A fibre plug presses its ceramic ferrule forward with a spring. Design the carrier between them. Sizes in mm, measured back from the carrier's front face:
- Ferrule 1.249 diameter, 6.5 long; 4.95 must stand out in front.
- Housing: 60° cone seat, 1.9 across at the front face's plane, open inside 2.3; behind it a hexagon pocket 2.95 across flats. The carrier must not turn.
- Spring: 1.7 inside, 2.5 outside, pushing forward at 2.25 with up to 7.3 N.
- Rear stop: a face with a 2.77 round hole, 3.85 back, to be met after 1.6 of travel.
- A flexible tube, 1.3 outside and 1.0 inside, is stretched over the rear end and must stay on.
- A fibre in a 0.9 buffer enters from behind and is bonded with epoxy.
- -20 to 70 °C, indoors; 1,000,000 a year.

Ferrule, cone and bore must run true to each other, so the piece is turned and drilled from stainless 303 hexagon bar in one chucking. The bar's own flats, 2.8 mm across, become the flange: they key it in the pocket with 0.075 mm a side, and their corners meet the rear stop.

The socket is 1.235 mm wide, a press fit of 0.014 mm, and 1.55 mm deep to a flat floor, which sets how far the ferrule stands out. Behind it a 1.0 mm bore takes the buffer and its epoxy. The bores step down from the front, so one end serves for all.

A 1.6 mm pilot centres the spring. The tail narrows to 1.3 mm, with a 1.4 mm barb for the tube. Its wall is only 0.15 mm, so it is turned after drilling.

CAD program (CadQuery, mm):

```python
"""Ferrule holder. The ferrule is pressed down to the socket's flat floor, and the buffer is potted in the bore behind it."""

from math import cos, radians, tan
import cadquery as cq

FERRULE_L = 6.5
FERRULE_OUT = 4.95
HOLDER_FACE_D, SEAT_SLOPE, FLANGE_AF, FLANGE_L = 1.9, tan(radians(30)), 2.8, 2.25
PILOT_D, PILOT_END, TAIL_D, HOLDER_L = 1.6, 3.35, 1.3, 5.5
BARB_D, BARB_L = 1.4, 0.7
SOCKET_D = 1.235
SOCKET_L = FERRULE_L - FERRULE_OUT
SOCKET_EDGE = 0.1
BUFFER_WAY = 1


def turned(*outline):
    """A solid of revolution about z from (diameter, z) corners."""
    return (
        cq.Workplane("XZ")
        .polyline([(d / 2, z) for d, z in outline])
        .close()
        .revolve(360, (0, 0, 0), (0, 1, 0))
    )


def seat_d(z):
    """Diameter of the seating cone, z behind the holder's face."""
    return HOLDER_FACE_D + 2 * SEAT_SLOPE * z


holder = (
    cq.Workplane("XY")
    .polygon(6, FLANGE_AF / cos(radians(30)))
    .extrude(HOLDER_L)
    .intersect(
        turned((SOCKET_D + 2 * SOCKET_EDGE, 0), (HOLDER_FACE_D, 0), (seat_d(FLANGE_L), FLANGE_L), (PILOT_D, FLANGE_L), (PILOT_D, PILOT_END),
               (TAIL_D, PILOT_END), (TAIL_D, HOLDER_L - BARB_L), (BARB_D, HOLDER_L - BARB_L), (TAIL_D, HOLDER_L),
               (BUFFER_WAY, HOLDER_L), (BUFFER_WAY, SOCKET_L), (SOCKET_D, SOCKET_L), (SOCKET_D, SOCKET_EDGE))
    )
)

result = holder
```
